Design the front cover of an air cylinder: it guides and seals a chromed 10 mm rod and carries the front end stop. Measure rearward from the face that rests on a 22 x 1 circlip. The bore round it is 22.03 mm to 0.8 mm, narrows by a 30° ramp to 21.03 mm at 1.7 mm, and from 7.0 mm to 20.03 mm. A 2 mm air drilling opens in it, centred at 5.5 mm, and must stay free. Ahead of the datum there is 2.5 mm of depth, and the circlip's lugs leave a 14.6 mm circle. The seals are a U-cup 10 x 14 x 2.4 and an O-ring 18 x 1.5. A urethane ring, 15.4 mm across with a 1 mm barbed foot, 16.1 mm wide, must meet the piston at 10.6 mm and stand 1.5 mm proud. Blow and air together reach about 1.1 kN forward. Yearly need: 30,000.

Guide, seal housing and stop carrier are one turned piece of 6061-T6, hard anodised so that the rod can run directly in it without a bush. The guide is bored 10.05 mm. It has a land on each side of the rod seal, 2.6 mm in front and 4.0 mm behind; a 12.5 mm boss inside the circlip gains part of the front one.

A 21.9 mm flange with a square edge rests on the circlip. Behind it a cone follows the body's ramp with 0.3 mm of room, so the circlip can always be fitted. The 20.96 mm register centres the cover. The O-ring groove, 18.6 mm at its floor, gives about 19 % squeeze and lies wholly in the 21.03 mm bore.

From 4.7 mm the nose is reduced to 18.4 mm, so air from the drilling passes through a gap of 1.3 mm, and 0.8 mm where the bore is narrowest. The rear face at 9.1 mm has a dovetailed recess for the urethane ring. Guide, register and both seal grooves are cut in one chucking.

CAD program (build123d, mm):

```python
"""Rod cover. The face that bears on the circlip lies on z = 0; the cone behind the flange stops on the seat's ramp."""

import math
from build123d import *

EDGE = 0.2  # edge break
LEAD_IN = 0.3
RAMP_ANGLE = 30  # lead-ins for the seals
COAT_ROOM = 0.03  # the body's bores are cut so much over size: the hard coat closes them by 0.025
SEAT_D, SEAT_DEPTH = 22 + COAT_ROOM, 3.3
CLIP_EDGE = 1.5
CLIP_T = 1
CUSHION_D = 15.4
RECESS_DEPTH, RECESS_FLOOR_D, RECESS_R = 1, 16.4, 0.2
COVER_AT = CLIP_EDGE + CLIP_T  # the air holds it against the circlip
COVER_PLAY = 0.3  # between its cone and the seat's ramp; limits and coats take 0.26 at most, so the circlip always enters
COVER_LENGTH = 9.1
COVER_FLANGE_D = 21.9  # square-edged, for the circlip
PLUG_D = 20.96  # register, which centres the cover in the body
COVER_PLUG = 4.7  # where the register ends
COVER_BOSS_D, COVER_BOSS = 12.5, 1.8
COVER_NOSE_D = 18.4  # air from the front port passes round it
GUIDE_D = 10.05  # as bored; 10 E8 with its hard coat
COVER_GROOVE_AT, COVER_GROOVE_D, COVER_GROOVE_WIDTH = 2.1, 18.6, 1.9
ROD_SEAL_AT, ROD_SEAL_GROOVE_D, ROD_SEAL_GROOVE_WIDTH = 1, 14, 2.8
ROD_D = 9.96  # ground size; 10 f8 with its chrome
SLOPE = math.tan(math.radians(RAMP_ANGLE))


def section(points, blends=()):
    """A half section of (radius, z) points, to be revolved about Z; blends are (point, radius)."""
    with BuildSketch(Plane.XZ) as half:
        with BuildLine():
            Polyline(*points, close=True)
        make_face()
        for point, radius in blends:
            fillet(half.vertices().sort_by_distance((*point, 0))[0], radius)
    return half.sketch


def band(d_in, d_out, start, width):
    """The half section of a plain ring or groove."""
    return section([(d_in / 2, start), (d_out / 2, start), (d_out / 2, start + width), (d_in / 2, start + width)])


def recess(face, way):
    """The dovetailed recess for a cushion, sunk from the face at that z along way."""
    corner = (RECESS_FLOOR_D / 2, face + way * RECESS_DEPTH)
    return section([(0, face), (CUSHION_D / 2, face), corner, (0, corner[1])], [(corner, RECESS_R)])


def cover_cone(d):
    """Where the rod cover's cone has that diameter."""
    return SEAT_DEPTH - COVER_PLAY - COVER_AT + (SEAT_D - d) / 2 / SLOPE


boss, flange, plug, nose, guide = COVER_BOSS_D / 2, COVER_FLANGE_D / 2, PLUG_D / 2, COVER_NOSE_D / 2, GUIDE_D / 2
with BuildPart() as cover:
    revolve(section([(guide + EDGE, -COVER_BOSS), (boss - EDGE, -COVER_BOSS), (boss, EDGE - COVER_BOSS), (boss, 0), (flange, 0),
                     (flange, cover_cone(COVER_FLANGE_D)), (plug, cover_cone(PLUG_D)), (plug, COVER_PLUG - EDGE), (plug - EDGE, COVER_PLUG),
                     (nose, COVER_PLUG), (nose, COVER_LENGTH - LEAD_IN), (nose - LEAD_IN, COVER_LENGTH), (guide + LEAD_IN, COVER_LENGTH),
                     (guide + LEAD_IN, COVER_LENGTH - RECESS_DEPTH), (guide, COVER_LENGTH - RECESS_DEPTH - LEAD_IN), (guide, EDGE - COVER_BOSS)]), Axis.Z)
    revolve(band(COVER_GROOVE_D, SEAT_D, COVER_GROOVE_AT, COVER_GROOVE_WIDTH), Axis.Z, mode=Mode.SUBTRACT)
    revolve(band(ROD_D, ROD_SEAL_GROOVE_D, ROD_SEAL_AT, ROD_SEAL_GROOVE_WIDTH), Axis.Z, mode=Mode.SUBTRACT)
    revolve(recess(COVER_LENGTH, -1), Axis.Z, mode=Mode.SUBTRACT)

result = cover.part
```
